This part is the bottom of a free-standing control cabinet, 560 mm deep and 800 mm wide, that weighs 220 kg and has two doors of about 13 kg across one of its wide sides. From the middle of the outline as datum, with x away from the doors, two sheet walls leave 796 mm between them and have 25 mm rims turned in at x = 280 and x = -280; four steel feet take two M6 screws each at x = ±213, y = 343 and 367 and the same on the other side; and each door turns on an M6 pivot screw at x = -260, y = ±352, on a surface 45 mm above the underside. The post that the doors close against, 80 x 5 mm, is welded to that same surface at x = -246 to -241, midway between the walls. A panel screwed to the rims closes the other wide side at x = 280. It stands in a dusty workshop, and 60 are made a year.

The floor and the raised surface for the door pivots can be one sheet with two bends: up 45 mm along the door side, then 40 mm inward as a sill. The folded edge also stiffens the side that has no wall.

I use 2 mm DC01, laser-cut and bent with a 2 mm inner radius, then welded between the walls and powder-coated with them. The sheet is 796 mm long, and its two rear corners are notched to let the walls' rims pass. On the door side the fold stands 4 mm in, behind the rims.

A door hangs its 130 N on the sill 14 mm from the upright fold. If only 40 mm of sill carries it, the stress is 130 x 14 / (40 x 2² / 6) = 68 MPa. Two millimetres is too thin for an M6 thread, so each pivot hole is 8.7 mm, for a press-in nut.

The feet's screws pass eight 6.6 mm holes close to the corners, where the walls bring the weight down.

CAD program (FreeCAD, mm):

```python
"""Cabinet floor."""

import math
import FreeCAD as App
import Part
from FreeCAD import Vector


def grid(dx, dy, x=0, y=0):
    """The four corners of a rectangle about (x, y)."""
    return [(x + i * dx / 2, y + j * dy / 2) for i in (-1, 1) for j in (-1, 1)]


def row(pitch, count, x=0, y=0):
    """Points along the first axis, centred on (x, y)."""
    return [(x + pitch * (k - (count - 1) / 2), y) for k in range(count)]


def stack(pitch, count, x=0, y=0):
    """Points along the second axis, centred on (x, y)."""
    return [(u, v) for v, u in row(pitch, count, y, x)]


CLEAR = {3: 3.4, 4: 4.5, 5: 5.5, 6: 6.6, 8: 9, 10: 11, 12: 13.5}
EDGE_BREAK = 0.3  # laser-cut edges that a hand can meet are broken with a hand tool before bending or welding
CLINCH = {4: (5.4, 7.9, 2), 6: (8.7, 11, 4)}
SHEET = 2
SHEET_R = 2
CABINET = (560, 800, 1730)
CABINET_RIM = 25
CABINET_BAND = 45
CABINET_SILL = 40
CABINET_FEET = grid(470, 710)
CABINET_FOOT_HOLES = stack(24, 2, -22)
DOOR_GAP = 3
DOOR_PIVOT = 20


def holes(part, points, d, z0, z1):
    """Drill the part from z0 up to z1 at each point."""
    return part.cut([Part.makeCylinder(d / 2, z1 - z0, Vector(x, y, z0)) for x, y in points])


def outline(corners, y):
    """A face across the second axis from (x, z, radius) corners, all of them square."""
    points = [Vector(x, y, z) for x, z, _ in corners]
    ends, arcs = [], []
    for k, (_, _, radius) in enumerate(corners):
        corner = points[k]
        a = (points[k - 1] - corner).normalize()
        b = (points[(k + 1) % len(points)] - corner).normalize()
        start, end = corner + a * radius, corner + b * radius
        middle = corner + (a + b) * (radius * (1 - math.sqrt(0.5)))
        ends.append((start, end))
        arcs.append(Part.Arc(start, middle, end).toShape() if radius else None)
    edges = []
    for k, arc in enumerate(arcs):
        edges.append(Part.LineSegment(ends[k - 1][1], ends[k][0]).toShape())
        if arc:
            edges.append(arc)
    return Part.Face(Part.Wire(edges))


DOOR_PIVOTS = stack(CABINET[1] - 2 * (CABINET_RIM + DOOR_GAP + DOOR_PIVOT), 2, DOOR_PIVOT - CABINET[0] / 2)
FOOT_SCREWS = [(x + u * math.copysign(1, x), y + v) for x, y in CABINET_FEET for u, v in CABINET_FOOT_HOLES]


def make_cabinet_roof():
    """The roof is this same sheet without the feet's holes. The floor is drawn upside down: z = 0 is its underside, about the middle of the cabinet's outline, and z points down. Below the doors it is folded to a band, whose sill takes their pivots."""
    half, depth, inset = CABINET[0] / 2, CABINET[1], SHEET + SHEET_R
    band = inset - half
    sill = band + CABINET_SILL
    width = depth - 2 * SHEET
    section = outline([
        (half, 0, 0),
        (band, 0, SHEET_R + SHEET),
        (band, -CABINET_BAND, SHEET_R + SHEET),
        (sill, -CABINET_BAND, 0),
        (sill, SHEET - CABINET_BAND, 0),
        (band + SHEET, SHEET - CABINET_BAND, SHEET_R),
        (band + SHEET, -SHEET, SHEET_R),
        (half, -SHEET, 0),
    ], -width / 2)
    part = section.extrude(Vector(0, width, 0))

    # room for the rims of the two walls
    notch = (2 * inset, 2 * CABINET_RIM + 1, 4 * SHEET)
    for x, y in stack(depth, 2, half):
        part = part.cut(Part.makeBox(*notch, Vector(x, y, 0) - Vector(*notch) / 2))

    # both rims of the outline, without the lines along the bends
    rims = [
        e for e in part.Edges
        if abs(e.Length - SHEET) > 0.001
        and not (e.BoundBox.YLength > 1 and e.CenterOfMass.x < sill - 1)
    ]
    part = part.makeChamfer(EDGE_BREAK, rims)
    return holes(part, DOOR_PIVOTS, CLINCH[6][0], -CABINET_BAND, SHEET - CABINET_BAND)


result = holes(make_cabinet_roof(), FOOT_SCREWS, CLEAR[6], -SHEET, 0)
Part.show(result)
```
